Two side members join the hinges of a fork's grab to its tine beam; one design serves both sides, 600 a year. From the hinge axis, measured along the member, a 33.7 mm cross tube passes through it at 182 mm, and the end of an 80 × 80 mm beam butts against its inner face, centred at 385 mm. A gusset on the beam's front face meets the same inner face from 425 to 451 mm. At the hinge it carries a hub, 44 mm in diameter and 22 mm long, that turns between lugs 27 mm apart; a fixed rail is 41 mm behind the axis. With the ram stalled the member is pulled lengthwise with about 24 kN. Expect slurry, washing and 50,000 such loads.

Since the load is mostly a straight pull, a flat plate without folds is enough: 12 mm S355, laser-cut.

The eye has a radius of 34 mm, which clears the rail by 7 mm. Its hole is 44.2 mm, so the turned hub drops in and can be lined up on a jig bar before it is welded. The ring beside the hole has 2 × 11.9 × 12 = 286 mm², or 84 MPa at 24 kN, without counting the hub.

From 44 mm at the hinge the plate deepens to 62 mm at the cross tube and 92 mm at the beam. There it passes the beam by 6 mm above and below, as land for the fillet. A nose of 30 mm ahead of the beam backs the gusset, with 4 mm left for its bead.

The cross tube's hole is 34.7 mm, for stock tube as it comes.

The part in CadQuery (millimetres):

```python
"""Arm."""

import cadquery as cq

ARM_T = 12
WELD_PLAY = 0.2
TUBE_PLAY = 1
BEAM = 80
BEAM_R = 12
ARM_EYE_R = 34
ARM_ROOT = 22
ARM_WAIST = 31
ARM_HEAD = 46
BRACE_U = 182
BRACE_D = 33.7
BRACE_HOLE = BRACE_D + TUBE_PLAY
BEAM_U, NOSE = 385, 30
HUB_D = 44

rear, front = BEAM_U - BEAM / 2, BEAM_U + BEAM / 2
eye = cq.Workplane("XY").circle(ARM_EYE_R).extrude(ARM_T / 2, both=True)
arm = (
    cq.Workplane("XY")
    .polyline([
        (0, -ARM_ROOT), (BRACE_U, -ARM_WAIST), (rear, -ARM_HEAD), (front + NOSE, -ARM_HEAD),
        (front + NOSE, ARM_HEAD - BEAM_R), (front, ARM_HEAD), (rear, ARM_HEAD), (BRACE_U, ARM_WAIST), (0, ARM_ROOT),
    ])
    .close()
    .extrude(ARM_T / 2, both=True)
    .edges("|Z").edges(">X").fillet(BEAM_R)
    .union(eye)
    .faces(">Z").workplane(origin=(0, 0, 0))
    .hole(HUB_D + WELD_PLAY)
    .pushPoints([(BRACE_U, TUBE_PLAY / 2)])
    .hole(BRACE_HOLE)
)

result = arm
```
